- Clamps the bearing pair at the driven end of a ball screw and must not work loose as the thrust reverses.
- Thread on the screw: M12 x 1.
- It bears on a ground steel ring, 17 mm outside.
- Along the shaft there are 10 mm from that ring to the next pulley. Around it is a bore of 32 mm, in a plate that goes on after the nut is locked and comes off before it is loosened.
- The ring's end is level with the face of the bearing block, which stands still. The block's hole round the ring is 24 mm wide at the mouth.
- Load: up to 1900 N of thrust on top of the clamping force, at up to 1320 rpm.
- It has to come off again for a bearing change without harm to the screw's thread.
- 300 a year, in a closed space beside the belt, which a shaft seal keeps free of the bearings' grease.

A face that isn't square to its thread would bend the screw, so thread and seating face are cut in one chucking. The nut is turned from 22 mm hexagon bar of free-cutting steel, which gives the spanner flats for nothing, and is then blackened.

It is 8 mm long, eight turns of the fine thread, and leaves 2 mm to the pulley. Across the corners it measures 25.4 mm, so it turns freely in the 32 mm bore. Both ends are chamfered. The seating face is then 21 mm wide and still covers the whole 17 mm ring. The chamfer also keeps the turning corners at least 0.75 mm off the face of the bearing block.

Against loosening, an M3 thread runs in from one flat to the main thread, halfway along. There are 5 mm of metal there, enough to sink a 5 mm set screw. With a brass tip it grips the screw's thread without marking it.

CAD program (FreeCAD, mm):

```python
"""Locknut."""

import math

import FreeCAD as App
import Part
from FreeCAD import Vector

FAR = Vector(0, 1, 0)
LEAD_IN = 0.5
LOCKNUT_FLATS = 22
LOCKNUT_L = 8
LOCKNUT_CHAMFER = 1.5
LOCKNUT_THREAD = 12


def turned(corners):
    """A body of revolution about z through corners (radius, z)."""
    points = [Vector(u, 0, v) for u, v in corners]
    face = Part.Face(Part.makePolygon(points + points[:1]))
    return face.revolve(Vector(0, 0, 0), Vector(0, 0, 1), 360)


r, c, bore = LOCKNUT_FLATS / 2 - LEAD_IN, LOCKNUT_CHAMFER, LOCKNUT_THREAD / 2
corner = LOCKNUT_FLATS / 2 / math.cos(math.pi / 6)
points = [Vector(corner * math.cos(i * math.pi / 3), corner * math.sin(i * math.pi / 3), 0) for i in range(6)]
part = Part.Face(Part.makePolygon(points + points[:1])).extrude(Vector(0, 0, LOCKNUT_L))
part = part.common(turned([(bore, 0), (r, 0), (r + 2 * c, c), (r + 2 * c, LOCKNUT_L - c), (r, LOCKNUT_L), (bore, LOCKNUT_L)]))
part = part.cut(Part.makeCylinder(3 / 2, LOCKNUT_FLATS / 2, Vector(0, 0, LOCKNUT_L / 2), FAR))

result = part.removeSplitter()
Part.show(result)
```
